In each digit of a prosthetic hand a worm walks round a fixed wheel and so bends the knuckle. Design that wheel; 2500 a year.

Datum: wheel centre, angles from the palm toward the fingertip.
- Ratio 25:1. Worm at 9.25 mm, working from 160° to 250°: single start, right-handed, pitch 1.571 mm, pitch diameter 6 mm, steel at 50 HRC, thread 0.3 mm thinner than standard.
- Fixed 3 mm spindle; M2 key screw at 5.8 mm radius, −34°.
- The bracket's slot is 6.3 mm wide.
- The knuckle block has a bridge from 3.25 mm palmward, with a slot 5.2 mm wide.
- The finger's tube sweeps past 6.5 mm from the centre, on the fingertip side; at the teeth's edges it passes from 94° to −4°.
- In the fingers, a 0.8 mm cord, anchored by its middle, must wind on both sides of the teeth and draw about 9 mm in 90°. Its guide roller, 2.6 mm in diameter and 8.13 mm from the centre, sweeps from 126° to 36°.

Static load 7.5 N m, greased.

Strength decides the material. The worm locks, so the teeth take 7500 / 6.25 = 1200 N. With all of it on one tooth, 1.15 mm thick and 4.6 mm wide, that is about 830 MPa. Bronze would yield. I use 42CrMo4 at 45 HRC, good for about 1300 MPa and still softer than the worm.

The 25 teeth are hobbed to a throat, so they bear along a line, and thickened by what the worm gives up. On each side an 11 mm drum, 0.8 mm wide, takes one strand: 5.9 × π/2 = 9.3 mm. The drums are cut away before the bridge, so only the 4.6 mm toothed part enters its slot.

From −12° to 132° the teeth are milled down to 11 mm, because the tube's foot and the cord's roller would meet them. A start at 12° would be too late: in a shut finger the foot reaches −4°, and its corners would catch the edges of the two teeth left there, 7.1 mm from the centre, by up to 0.2 mm. Those two teeth never meet the worm. The cord's hole lies at −67°, away from the working teeth. Its chamfers are sunk 1.3 mm from the drums' faces. Sunk 1 mm, they would leave only 0.2 mm on the toothed part's faces, where the braid turns out of the hole. To spare the braid, they open to 2.2 mm across on those faces. The key screw has a seat open to the rim. The bore is ground to 3.03 mm after hardening.

CAD program (build123d, mm):

```python
"""Worm wheel. Hobbed all round, then cut to a sector; x points to the palm, y along the knuckle block.
Its teeth hold the finger's static load, so it is hardened right through and ground in the bore."""

import math
from build123d import *

LEAD_IN = 0.3  # chamfer of the spindle bore
MODULE, PRESSURE, BACKLASH = 0.5, 20, 0.04  # worm gearing
SHIFT, TOOTH_GAIN = 0.2, 0.3  # the wheels' teeth stand so many modules further out than standard and are so much thicker, the worm's harder thread lower and thinner
WORM_D = 6
WORM_TIP = WORM_D / 2 + (1 - SHIFT) * MODULE
HOB_R = WORM_TIP + MODULE / 4  # the wheels' hob is the worm, with the root clearance added
THROAT_D, THROAT_DEEP = 7, 0.25  # the hollow that is turned in a wheel's rim
WHEEL_TEETH, WHEEL_FACE, WHEEL_RIM_D, TENDON_D = 25, 4.6, 11, 0.8
WHEEL_W = WHEEL_FACE + 2 * TENDON_D  # a drum for the tendon on each side of the teeth
WORM_LEAD = math.pi * MODULE
SMOOTH = (-12, 132)  # the wheel's sector without teeth, from the palm side over the top
KEY_R, KEY_ANGLE, KEY_D = 5.8, -34, 2  # cross screw that keys the wheel
ANCHOR_R, ANCHOR_ANGLE, ANCHOR_D, ANCHOR_SINK = 4.3, -67, 1.2, 1.3  # tendon hole, away from the teeth that work, and its chamfer from the drum's face, 2.2 across on the toothed part's face
DRUM_RAMP = [(-3.5, -5.6), (-0.8, -5.5, 2), (2.9, -1.9)]  # from the rim to that hole; the drums end before the block's bridge
RUN = 0.03
SPINDLE_D = 3


def polar(r, angle):
    return r * math.cos(math.radians(angle)), r * math.sin(math.radians(angle))


def outline(corners, plane=Plane.XY):
    """A face through corners (x, y) or (x, y, radius)."""
    if sum(a[0] * b[1] - b[0] * a[1] for a, b in zip(corners, corners[1:] + corners[:1])) < 0:
        corners = corners[::-1]
    points, bends = [Vector(c[0], c[1]) for c in corners], []
    for k, (p, corner) in enumerate(zip(points, corners)):
        a, b = (points[k - 1] - p).normalized(), (points[(k + 1) % len(points)] - p).normalized()
        r, half = corner[2] if len(corner) > 2 else 0, math.radians(a.get_angle(b)) / 2
        bends.append([p + a * r / math.tan(half), p + (a + b).normalized() * (r / math.sin(half) - r), p + b * r / math.tan(half)] if r else [p])
    edges = []
    for bend, after in zip(bends, bends[1:] + bends[:1]):
        if len(bend) > 1:
            edges.append(Edge.make_three_point_arc(*bend))
        if (after[0] - bend[-1]).length > 1e-6:
            edges.append(Edge.make_line(bend[-1], after[0]))
    return plane * Face(Wire(edges))


def oblong(x0, x1, y0, y1, r=0):
    return [(x0, y0, r), (x1, y0, r), (x1, y1, r), (x0, y1, r)]


def at_z(z):
    return Plane.XY.offset(z)


def lofted(*faces, ruled=True):
    return Solid.make_loft([f.outer_wire() for f in faces], ruled)


def prism(corners, at, start, end):
    return Solid.extrude(outline(corners, at(start)), at(end).origin - at(start).origin)


def rod(d, start, end, end_d=None):
    """A cylinder, or a cone, between two points."""
    way = Vector(end) - Vector(start)
    plane = Plane(Vector(start), z_dir=way)
    return Solid.make_cone(d / 2, end_d / 2, way.length, plane) if end_d else Solid.make_cylinder(d / 2, way.length, plane)


def mouth(d, at, along, lead_in=LEAD_IN):
    """The chamfer of a bore."""
    return rod(d + 2 * lead_in, at, Vector(at) + Vector(along) * (lead_in + 0.1), d - 0.2)


worm_gap = lambda r: WORM_LEAD / 2 + TOOTH_GAIN + 2 * (r - WORM_D / 2) * math.tan(math.radians(PRESSURE))
throat_r = lambda teeth: MODULE * (teeth / 2 + 1 + SHIFT)
root_r = lambda teeth, z: (MODULE * teeth + WORM_D) / 2 - math.sqrt(HOB_R ** 2 - z * z)


def gap_angle(teeth, r, z, side):
    """How far to one side the hob's thread sweeps at radius r and height z, as it rolls with the wheel."""
    pitch, reach = MODULE * teeth / 2, math.acos(min(root_r(teeth, z) / r, 1))

    def swept(turn):
        depth = pitch + WORM_D / 2 - r * math.cos(turn)
        flank = (WORM_LEAD + BACKLASH - worm_gap(math.hypot(depth, z))) / 2 + side * WORM_LEAD * math.atan2(z, depth) / math.tau
        return math.degrees(turn + (flank - r * math.sin(turn)) / pitch)

    return side * max(map(swept, steps(-reach, reach, 60)))


def tooth_gap(teeth, z):
    """The section of one gap at height z."""
    root, rim = root_r(teeth, z), throat_r(teeth) + 0.1 + z * z / THROAT_D
    radii = [root + (rim - root) * t * t for t in steps(0, 1, 6)]
    left, right = ([Vector(*polar(r, gap_angle(teeth, r, z, side)), z) for r in radii] for side in (1, -1))
    flanks = [Edge.make_spline(points, parameters=list(range(7))) for points in (right, left[::-1])]
    return Face(Wire([flanks[0], Edge.make_line(right[-1], left[-1]), flanks[1], Edge.make_line(left[0], right[0])]))


def worm_wheel_blank(teeth, face):
    with BuildPart() as blank:
        Cylinder(throat_r(teeth) + THROAT_DEEP, face)
        Torus(throat_r(teeth) + THROAT_D / 2, THROAT_D / 2, mode=Mode.SUBTRACT)
    return blank.part


def worm_wheel_teeth(teeth, face):
    """Throated, right-handed and centred on z = 0; a tooth points along +x. Each touches the worm on a line across its face, in molybdenum disulphide grease."""
    gap = lofted(*[tooth_gap(teeth, z) for z in steps(-face / 2 - 0.1, face / 2 + 0.1, 8)], ruled=False)
    with BuildPart() as wheel:
        add(worm_wheel_blank(teeth, face))
        with PolarLocations(0, teeth, start_angle=180 / teeth):
            add(gap, mode=Mode.SUBTRACT)
    return wheel.part


def steps(start, end, count):
    return [start + (end - start) * k / count for k in range(count + 1)]


KEY_AT, ANCHOR_AT = polar(KEY_R, KEY_ANGLE), polar(ANCHOR_R, ANCHOR_ANGLE)


def wheel_reliefs():
    """The sector that loses its teeth, and the open seat of the wheel screw."""
    sector = prism([(0, 0), *[polar(12, a) for a in steps(*SMOOTH, 2)]], at_z, -WHEEL_W, WHEEL_W) - rod(WHEEL_RIM_D, (0, 0, -WHEEL_W), (0, 0, WHEEL_W))
    return [sector, rod(KEY_D, (*KEY_AT, -WHEEL_W), (*KEY_AT, WHEEL_W)), Rot(0, 0, KEY_ANGLE) * prism(oblong(KEY_R, KEY_R + 2, -0.85, 0.85), at_z, -WHEEL_W, WHEEL_W)]


def drum_relief(way):
    """What is cut from the drum on one side of the wheel."""
    return prism([*DRUM_RAMP, (DRUM_RAMP[-1][0], 8), (9, 8), (9, -8), (DRUM_RAMP[0][0], -8)], at_z, way * WHEEL_FACE / 2, way * WHEEL_W)


with BuildPart() as wheel:
    add(Rot(0, 0, KEY_ANGLE) * worm_wheel_teeth(WHEEL_TEETH, WHEEL_FACE))
    Cylinder(WHEEL_RIM_D / 2, WHEEL_W)
    add([*wheel_reliefs(), drum_relief(-1), drum_relief(1)], mode=Mode.SUBTRACT)
    Cylinder((SPINDLE_D + RUN) / 2, WHEEL_W, mode=Mode.SUBTRACT)
    with Locations(ANCHOR_AT):
        Cylinder(ANCHOR_D / 2, WHEEL_W, mode=Mode.SUBTRACT)
    add([mouth(ANCHOR_D, (*ANCHOR_AT, way * WHEEL_W / 2), (0, 0, -way), ANCHOR_SINK) for way in (-1, 1)], mode=Mode.SUBTRACT)
    add(mouth(SPINDLE_D + RUN, (0, 0, -WHEEL_W / 2), (0, 0, 1)), mode=Mode.SUBTRACT)

result = wheel.part
```
